A robot's wrist tilts between two cheeks. A reducer holds one side; this part joins the tilting body to the bearing on the other, and a motor's leads pass through its middle.

Distances run outward from the floor of the body's recess (mm).

- Body: recess Ø90, 5 deep; six M6 threads on Ø76, the first at 30°; a 60 mm cable opening.
- Bearing: 90 × 125 × 18, from 19 to 37. Its inner ring goes on before assembly and must not creep outward.
- Bush for the leads: Ø58 outside, pushed in from the outer end. Its bead stands 0.4 proud and lies 11 to 16 below that end.
- Cable clip: one M5 screw in the outer end, 38 from the axis at 0°.
- Load: up to 2.4 kN across the axis, with the wrist turned on its side.

400 a year. The outer end may reach 45.

It's a short, thick sleeve, so I turn it from C45 bar and drill it on the mill. The load is small for such a section. Strength decides nothing here; fits and passages do.

The first 19 mm are 89.98 mm across and slide into the body's recess. The next 18 mm are 90.02 mm, which grips the bearing's inner ring. Because the first step is smaller, the ring passes over it freely and is pressed only along its own seat. A Ø99 collar, 4 mm thick, stops it on the outer side.

The bore is 58 mm for the bush, with a groove 59.4 mm across that its bead snaps into. Between bore and seat 16 mm of wall remains. The six M6 screws pass along it on Ø76, with their heads sunk 7 mm so that the leads don't rub on them. The clip's M5 thread fits between two of these screws, at 0°. The part is blackened.

The part in CadQuery (millimetres):

```python
"""Wrist trunnion."""

import math
import cadquery as cq

FIT = 0.04  # clearance of spigots and pins
SHAFT_FIT = 0.02
PITCH = {5: 0.8}
TAP_DRILL = {5: 4.2}
CLEAR = {6: 6.6}
BUSH_L, BUSH_NECK_L = 16, 11
BUSH_SEAT, BUSH_BEAD = 58, 0.8
FORK_BEARING = (90, 125, 18)  # 6918
CHAMFER = 1
HEIGHT = 41
HOLE_CIRCLE = 76


def make_wrist_trunnion():
    spigot = (FORK_BEARING[0] - FIT / 2) / 2
    shaft = (FORK_BEARING[0] + SHAFT_FIT) / 2
    flange = 99 / 2
    seat = BUSH_SEAT / 2
    c = CHAMFER
    trunnion = (
        cq.Workplane("XZ")
        .polyline([
            (spigot - c, 0), (spigot, c), (spigot, 19),
            (shaft, 19), (shaft, 37),
            (flange - c, 37), (flange, 37 + c), (flange, HEIGHT - c), (flange - c, HEIGHT),
            (seat + c, HEIGHT), (seat, HEIGHT - c), (seat, c), (seat + c, 0),
        ])
        .close()
        .revolve(360, (0, 0), (0, 1))
    )

    # groove that the cable bush snaps into
    z0, z1 = HEIGHT - BUSH_L - 0.5, HEIGHT - BUSH_NECK_L + 0.2
    groove = (
        cq.Workplane("XY", origin=(0, 0, z0))
        .circle((BUSH_SEAT + BUSH_BEAD + 0.6) / 2)
        .extrude(z1 - z0)
    )
    trunnion = trunnion.cut(groove)

    # counterbored screw holes
    trunnion = (
        trunnion.faces(">Z")
        .workplane(origin=(0, 0, HEIGHT))
        .polarArray(HOLE_CIRCLE / 2, 30, 360, 6)
        .cboreHole(CLEAR[6], 11, 7)
    )

    # clip thread, with the pilot drill that goes ahead of the tap
    d, depth = 5, 12
    pilot_r, pilot_depth = TAP_DRILL[d] / 2, depth + 2 * PITCH[d]
    thread = (
        cq.Workplane("XZ")
        .polyline([
            (0, 0), (d / 2, 0), (d / 2, -depth),
            (pilot_r, -depth), (pilot_r, -pilot_depth),
            (0, -pilot_depth - pilot_r * math.tan(math.radians(20))),
        ])
        .close()
        .revolve(360, (0, 0), (0, 1))
        .translate((38, 0, HEIGHT))
    )
    return trunnion.cut(thread)


result = make_wrist_trunnion()
```
